A robot's neck folds forward by 50 degrees and must lock both upright and folded. This part is fixed to the left side of the neck's 18 mm steel tube and turns with it in a slot of the frame.

Datum: the hinge pin, seen from the robot's right; x forward, angles counted from x toward up, in mm. Neck upright.
- Pin: 8, in a flanged bush of 10 outside diameter and 7.5 length with a 1 thick flange.
- Tube: its axis passes x -13, z 9, rising at 80 degrees. Its lower end is cut square, 17 down the axis from that point.
- Frame: slot floor 28 below the pin; the side wall is 7.2 from the tube's side. The slot's front end is 21 ahead of the pin, and meets the side walls in upright corners of radius 10.
- Lock: a spring-loaded 8 mm pin in the frame, at radius 27, angle 183. Its full diameter reaches to 1.5 from the tube's side.
- Stop: a fixed 8 mm pin in the frame, at radius 15.5, angle 244.
- Moment on the lock, upright: 110 N m. Folded: the neck's weight.

Wet at times. 1,000 a year.

Upright, the lock bears 110 / 0.027 = 4.1 kN. The pin's full diameter bears on 4.5 mm of the plate's thickness, with 113 MPa, which is comfortable for S355, and 6 mm with the bush's flange just fits beside the tube.

The blank is laser cut and welded on. Welding pulls it out of true, so the pivot is reamed afterwards, and the slots are milled from that bore.

Two lock holes lie 50 degrees apart. Each is 8.2 mm wide and lengthened by 0.4 along the radius, so an error in radius can't keep the pin out, while the neck stays within half a degree. The folded hole has only 1.8 mm of steel below it; there it holds no more than the neck.

An arc slot, 8.4 mm wide, rides on the stop pin. Its ends stop the neck within 0.03 mm of where the lock drops in, so the user needn't search. The lower edge clears the slot's floor by 0.4 mm.

The part in CadQuery (millimetres):

```python
"""Hinge plate. The left plate, drawn about the hinge pin as seen from the right; its slots lie clear of the welds."""

import math
import cadquery as cq

neck_fold = 50
index_r = 27
index_angle = 183
index_hole = 8.2
index_slack = 0.4
stop_r, stop_angle, stop_d, stop_play, stop_over = 15.5, 244, 8, 0.2, 0.03  # play at the slot's sides and at its ends
hinge_bush = (10, 7.5)
hinge_t = 6
hinge_corners = [(10.5, 11.5, 10), (-35.5, 11.5, 10), (-35.5, -12, 12), (-23, -27.6, 8), (2, -27.6, 8), (15.5, -19, 8)]  # about the pin; stood on the slot's floor, it is within the pin's lead-in


def polar(r, angle):
    return cq.Vector(r * math.cos(math.radians(angle)), r * math.sin(math.radians(angle)))


def stop_slot():
    """Its ends stop the neck where the plunger drops into its holes."""
    short = math.degrees((stop_play - stop_over) / stop_r)
    start, end = stop_angle + short, stop_angle + neck_fold - short
    middle = (start + end) / 2
    half = stop_d / 2 + stop_play
    inner, outer = stop_r - half, stop_r + half
    return (
        cq.Workplane("XY")
        .moveTo(*polar(inner, start).toTuple()[:2])
        .threePointArc(polar(inner, middle), polar(inner, end))
        .threePointArc(polar(stop_r, end) + polar(half, end + 90), polar(outer, end))
        .threePointArc(polar(outer, middle), polar(outer, start))
        .threePointArc(polar(stop_r, start) + polar(half, start - 90), polar(inner, start))
        .close()
        .extrude(hinge_t)
    )


plate = cq.Workplane("XY").polyline([(x, y) for x, y, r in hinge_corners]).close().extrude(hinge_t)
for x, y, r in hinge_corners:
    plate = plate.edges(cq.selectors.NearestToPointSelector((x, y, hinge_t / 2))).fillet(r)

bush_hole = cq.Workplane("XY").circle(hinge_bush[0] / 2).extrude(hinge_t)
index_slots = (
    cq.Workplane("XY")
    .polarArray(index_r, index_angle, neck_fold, 2)
    .slot2D(index_slack + index_hole, index_hole)
    .extrude(hinge_t)
)

result = plate.cut(stop_slot()).cut(bush_hole).cut(index_slots)
```
